While glue cures, 28 rotor magnets pull and push at each other and must keep their spacing. This piece holds them at one end over half the circle.
- Datum: rotor axis; z 0 at the magnets' end faces, positive away from them.
- Magnets: 84.6 mm inside diameter, 88.6 mm outside, each 10.5 degrees wide, at even pitch.
- Steel ring below: 84.4 mm across, with 0.1 mm of glue on it.
- A channel wall stands at z +2.2 mm, so the piece comes in from the side.
- It stays in place under resin, which must flow over it, and must not bridge the magnets magnetically.
- 1,200 a year.

Between neighbouring magnets there is about 1.7 mm at the inside. Fingers 1.4 mm wide enter that gap by 1.5 mm, which sets the spacing to within a few tenths and leaves most of each gap to the resin.

The back of the comb is 2 mm wide, so it fits between the magnets' ends and the wall with 0.2 mm to spare, and the wall keeps it straight. At 1.2 mm thick it stays 0.8 mm below the magnets' outer faces, where resin covers it.

Aluminium is non-magnetic and doesn't short the poles. 6061-T6 sheet is laser-cut as a flat toothed strip, then rolled to 84.6 mm inside, tumbled and anodised. Each strip covers 178 degrees with 14 fingers, so two close the circle without touching.

The model, in FreeCAD:

```python
"""Magnet comb. A toothed strip, rolled to half a ring, against the channel's wall: it spaces the magnets while their glue cures."""

from math import cos, radians, sin

import FreeCAD as App
import Part
from FreeCAD import Vector

CHANNEL_D = 81.2
GLUE = 0.1  # under the return ring and under the magnets
RETURN_T = 1.5
RETURN_ID = CHANNEL_D + 2 * GLUE
RETURN_OD = RETURN_ID + 2 * RETURN_T
POLES = 28
MAGNET_T = 2
MAGNET_ID = RETURN_OD + 2 * GLUE
COMB_T, COMB_L, COMB_ARC, FINGER_L, FINGER_W = 1.2, 2, 178, 1.5, 1.4
COMB_OD = MAGNET_ID + 2 * COMB_T


def polar(r, angle, z=0):
    return Vector(r * cos(radians(angle)), r * sin(radians(angle)), z)


def half_ring(outside, inside, arc):
    """Just under half a ring, facing -y."""
    outer = [polar(outside / 2, -90 + k * arc / 2) for k in (-1, 0, 1)]
    inner = [polar(inside / 2, -90 + k * arc / 2) for k in (1, 0, -1)]
    edges = [
        Part.Arc(*outer).toShape(),
        Part.LineSegment(outer[-1], inner[0]).toShape(),
        Part.Arc(*inner).toShape(),
        Part.LineSegment(inner[-1], outer[0]).toShape(),
    ]
    return Part.Face(Part.Wire(edges))


def comb(outline):
    strip = outline.extrude(Vector(0, 0, COMB_L))
    finger = Part.makeBox(
        3 * MAGNET_T, FINGER_W, FINGER_L,
        Vector(COMB_OD / 2 - 3 * MAGNET_T / 2, -FINGER_W / 2, -FINGER_L),
    )
    fingers = Part.makeCompound([
        finger.rotated(Vector(0, 0, 0), Vector(0, 0, 1), (180 + 360 * k) / POLES)
        for k in range(POLES)
    ])
    fingers = outline.extrude(Vector(0, 0, -FINGER_L)).common(fingers)
    return strip.multiFuse(fingers.Solids).removeSplitter()


spacer = comb(half_ring(COMB_OD, MAGNET_ID, COMB_ARC))

result = spacer
Part.show(result)
```
